Two of the four rotors on a 52 g camera craft turn clockwise seen from above, and this is their propeller: 80,000 a year. It goes on a plain 1.0 mm motor shaft that stands 5.0 mm out of the motor's top face, and owners must be able to fit and remove it by hand. It runs in a round duct with a bore of 41.8 mm at its narrowest; fixed struts lie 0.3 mm below the motor's top face. It gives 0.13 N at 19,000 rpm in hover and 0.27 N at 28,000 rpm, where it takes 1.7 mN m. It is also run backwards at times, and its blades may strike the duct in a crash.

Tough, thin blades that survive a strike point to PA6, injection moulded. The 40 mm diameter leaves 0.9 mm to the narrowest bore. Four blades twist from about 33 degrees near the hub to 15 at the tip, since the tip moves faster through the same air. Their edges are 0.35 mm thick.

At 28,000 rpm a blade of about 0.1 g pulls on its root with some 10 N. Over roughly 6.8 mm² that is 1.5 MPa, which is small for this material.

The hub is a hollow dome with a 0.75 mm wall round a central boss. Three sharp ribs in the bore, 0.8 mm across their tips, crush on to the shaft and give the grip without a tight bore tolerance. Between them the bore is 1.04 mm: a moulding spread of 0.03 mm still leaves it 0.01 mm wider than the shaft, so that only the ribs touch. With a bore of 0.99 mm the same spread can make it 0.04 mm tight all round, which takes some 60 N to pull off, too much for fingers on thin blades. The ribs bear on about 0.9 mm² in all; at some 60 MPa and a friction of 0.2 they hold with about 11 N, which fingers can pull. The 1.7 mN m puts 3.4 N on the shaft's surface, so they still drive the propeller if creep halves their grip. The shaft bottoms 4.5 mm up, which holds the hub 0.5 mm clear of the motor. A 0.6 mm hole above the seat lets the trapped air out.

The part in CadQuery (millimetres):

```python
"""Propeller CW. z runs up from the hub's foot, 0.5 mm above the motor's top face.

MOTOR_Z and HUB_Z are the heights of the motor's and the hub's foot above the ground on which the craft stands.
"""

import math
import cadquery as cq

DRAFT = 0.8
SLOPE = math.tan(math.radians(DRAFT))
CRUSH = 0.2  # by so much the sharp ribs in the hub are tight on the shaft's diameter
MOTOR_Z = 4.5
CAN_L = 20.0
SHAFT_D = 1.0
SHAFT_OUT = 5.0
PROP_D, HUB_D, HUB_Z, HUB_H, HUB_WALL = 40.0, 10.0, 25.0, 9.0, 0.75
HUB_WAIST, DOME_H, DOME_FLAT_R, BLEED_D = 2.8, 3.6, 1.3, 0.6
HUB_BOSS_D, HUB_BORE, HUB_RIBS, HUB_RIB_L = 2.8, 1.04, (0, 120, 240), 2.5  # the bore clears the shaft, so that only the ribs grip
BLADE_EDGE = 0.35
AEROFOIL = [(0, 0), (0.08, 0.72), (0.25, 0.98), (0.5, 1), (0.75, 0.98), (0.92, 0.72), (1, 0)]  # share of the chord, of the thickness; full to the edges
BLADE = [  # station, leading edge y and z, trailing edge y and z, thickness, camber
    (2.6, -2.6, 5.2, 2.9, 0.35, 1.1, 0.3),
    (5.6, -4.7, 5.4, 2.8, 0.55, 1.0, 0.45),
    (8.6, -5.4, 5.2, 2.6, 0.9, 0.9, 0.5),
    (11.6, -5.2, 4.75, 2.5, 1.2, 0.85, 0.45),
    (14.6, -4.6, 4.25, 2.4, 1.45, 0.8, 0.35),
    (17.6, -3.5, 3.7, 2.5, 1.7, 0.75, 0.25),
    (20.6, -2.1, 3.15, 2.6, 1.95, 0.72, 0.15)]


def crush_rib(tip_r, low, high, half_angle, way):
    """A sharp rib in a bore, its edge on +x; beyond high (way 1) or low (way -1) it runs out into the wall."""
    depth = 0.6
    half = depth * math.tan(math.radians(half_angle))
    stations = [(low, 0), (high, 0), (high + 4 * depth, depth)] if way > 0 else [(low - 4 * depth, depth), (low, 0), (high, 0)]
    sections = []
    for z, back_by in stations:
        tip = tip_r + back_by
        corners = [cq.Vector(tip, 0, z), cq.Vector(tip + depth, -half, z), cq.Vector(tip + depth, half, z)]
        sections.append(cq.Wire.makePolygon(corners, close=True))
    return cq.Workplane(obj=cq.Solid.makeLoft(sections, True))


def camber_line(row, sense, share):
    """Points along a blade's chord, on its upper face (share 1), its lower face (-1) or between."""
    x, lead_y, lead_z, trail_y, trail_z, thick, camber = row
    return [cq.Vector(x, -sense * (lead_y + (trail_y - lead_y) * t),
                      lead_z + (trail_z - lead_z) * t + 4 * t * (1 - t) * camber + share * (BLADE_EDGE + full * (thick - BLADE_EDGE)) / 2)
            for t, full in AEROFOIL]


def blade(sense):
    sections, chord = [], [t for t, _ in AEROFOIL]
    for row in BLADE:
        upper, lower = camber_line(row, sense, 1), camber_line(row, sense, -1)[::-1]
        sections.append(cq.Wire.assembleEdges([
            cq.Edge.makeSpline(upper, parameters=chord), cq.Edge.makeLine(upper[-1], lower[0]),
            cq.Edge.makeSpline(lower, parameters=chord), cq.Edge.makeLine(lower[-1], upper[0])]))
    disc = cq.Workplane().cylinder(3 * HUB_H, PROP_D / 2).rotate((0, 0, 0), (0, 0, 1), 180)
    return cq.Workplane(obj=cq.Solid.makeLoft(sections)).intersect(disc)


def hub_room():
    """The hollow of the hub round its boss, the seat for the shaft and the bleed hole above it."""
    rim, seat = HUB_D / 2 - HUB_WALL, MOTOR_Z + CAN_L + SHAFT_OUT - HUB_Z
    knee, crown = (rim - 0.1, HUB_H - DOME_H), (HUB_BOSS_D / 2 + 0.1, HUB_H - HUB_WALL)
    room = (
        cq.Workplane("XZ")
        .polyline([crown, (HUB_BOSS_D / 2, 0.2), (HUB_BORE / 2 + 0.2, 0.2), (HUB_BORE / 2, 0.5), (HUB_BORE / 2, seat), (BLEED_D / 2, seat),
                   (BLEED_D / 2, HUB_H), (0, HUB_H), (0, 0), (rim, 0), knee])
        .radiusArc(crown, -3.05)
        .close()
        .revolve(360, (0, 0, 0), (0, 1, 0))
    )
    core = cq.Workplane().circle(HUB_BOSS_D / 4).extrude(seat)
    rib = crush_rib((SHAFT_D - CRUSH) / 2, seat - HUB_RIB_L, seat, 30, -1).intersect(core)
    for angle in HUB_RIBS:
        room = room.cut(rib.rotate((0, 0, 0), (0, 0, 1), angle))
    return room


def propeller(sense):
    knee, crown = (HUB_D / 2 - SLOPE * (HUB_H - DOME_H - HUB_WAIST), HUB_H - DOME_H), (DOME_FLAT_R, HUB_H)
    prop = (
        cq.Workplane("XZ")
        .polyline([crown, (0, HUB_H), (0, 0), (HUB_D / 2 - SLOPE * HUB_WAIST, 0), (HUB_D / 2, HUB_WAIST), knee])
        .radiusArc(crown, -DOME_H - 0.2)
        .close()
        .revolve(360, (0, 0, 0), (0, 1, 0))
    )
    wing = blade(sense)
    for angle in (0, 90, 180, 270):
        prop = prop.union(wing.rotate((0, 0, 0), (0, 0, 1), angle))
    return prop.cut(hub_room())


result = propeller(-1)
```
